A plain 90 mm h7 shaft turns in this ring, which must grip it against 5 kN of thrust in either direction. Two M12 × 1.5 set screws, 12 mm long and 120° apart, do the gripping at 33 N·m each.

Distances are from the plane of the balls. Ten 22.225 mm balls on a 125 mm circle, with 0.03 mm radial play, press with up to 36 kN each. On both sides a rubber lip of 108.6 mm free bore rubs at about 17 mm, and a pressed disc of 109.3 mm bore sits from 18.8 to 24.5 mm. At the back a flat frame lies at 42 mm, and the ring must clear it when tilted 2°. At the front the housing ends at 28 mm, a key must reach the screws above it, and guards allow 68 mm. 12,000 a year.

One ring needs a hard raceway and tough threads. I turn it from 100Cr6 tube, tap it soft, and induction harden only the zone under the raceway before grinding.

The outside is 109.4 mm, which presses the lips out by 0.4 mm a side and grips the discs by 0.1 mm. That leaves a 9.7 mm wall, enough for about 7 mm of full screw thread, and 6.4 mm under the raceway. The raceway radius is 11.5 mm, 0.517 of the ball.

The back end stops at 39.7 mm, so at 2° its edge stays about 0.5 mm off the frame. The front end runs to 56.3 mm. The screws sit 15 mm from it, and their countersunk holes begin 6 mm above the housing, clear of the disc.

Chamfers of 1.5 mm narrow the ends to 106.4 mm, so lips and discs start onto the ring without catching. The front lip must then cross the two screw holes, where sharp mouths could cut the rubber. It can drop about 0.4 mm into them, so a 0.3 mm rounding would still leave it an edge to strike. I countersink both mouths at 120° to 14 mm across, which puts the edge of the 12 mm hole 0.6 mm down, and brush their rims smooth after grinding, before the lip goes on.

The part in OpenSCAD (millimetres):

```openscad
// Inner ring.

$fn = 180;

// bore and widths: ISO 9628 size 218
BORE = 90;
INNER_W = 96;
SHORT_END = 39.7;
LAND_D = 109.4;
INNER_CHAMFER = 1.5;
LONG_END = INNER_W - SHORT_END;
SCREW_D = 12;
// 120-degree countersink, to carry the front lip over the hole; rim brushed smooth after grinding
SCREW_MOUTH_D = 14;
SCREW_Z = LONG_END - 15;
SCREW_ANGLES = [60, 180];
BALL_D = 22.225;
PITCH_D = 125;
// at most 0.52 of the ball's diameter, as the load ratings of ISO 76 and ISO 281 assume
RACE_R = 11.5;
RADIAL_PLAY = 0.03;
// radius to the centre of the groove's arc
INNER_RACE = (PITCH_D - BALL_D) / 2 - RADIAL_PLAY / 4 + RACE_R;
eps = 1;

// A place on a set screw's axis, z outward.
module radial(angle, radius) {
    rotate([0, 0, angle])
        translate([radius, 0, SCREW_Z])
            rotate([0, 90, 0])
                children();
}

module chamfered_rectangle(size, c) {
    hull() {
        translate([c, 0]) square([size.x - 2 * c, size.y]);
        translate([0, c]) square([size.x, size.y - 2 * c]);
    }
}

module section() {
    difference() {
        translate([BORE / 2, -SHORT_END])
            chamfered_rectangle([(LAND_D - BORE) / 2, INNER_W], INNER_CHAMFER);
        translate([INNER_RACE, 0])
            circle(r = RACE_R);
    }
}

difference() {
    rotate_extrude() section();
    for (angle = SCREW_ANGLES) {
        radial(angle, LAND_D / 4)
            cylinder(d = SCREW_D, h = LAND_D / 4 + eps);
        radial(angle, LAND_D / 2 - SCREW_MOUTH_D / 2 * tan(30))
            cylinder(d1 = 0, d2 = SCREW_MOUTH_D + 2 * eps / tan(30), h = SCREW_MOUTH_D / 2 * tan(30) + eps);
    }
}
```
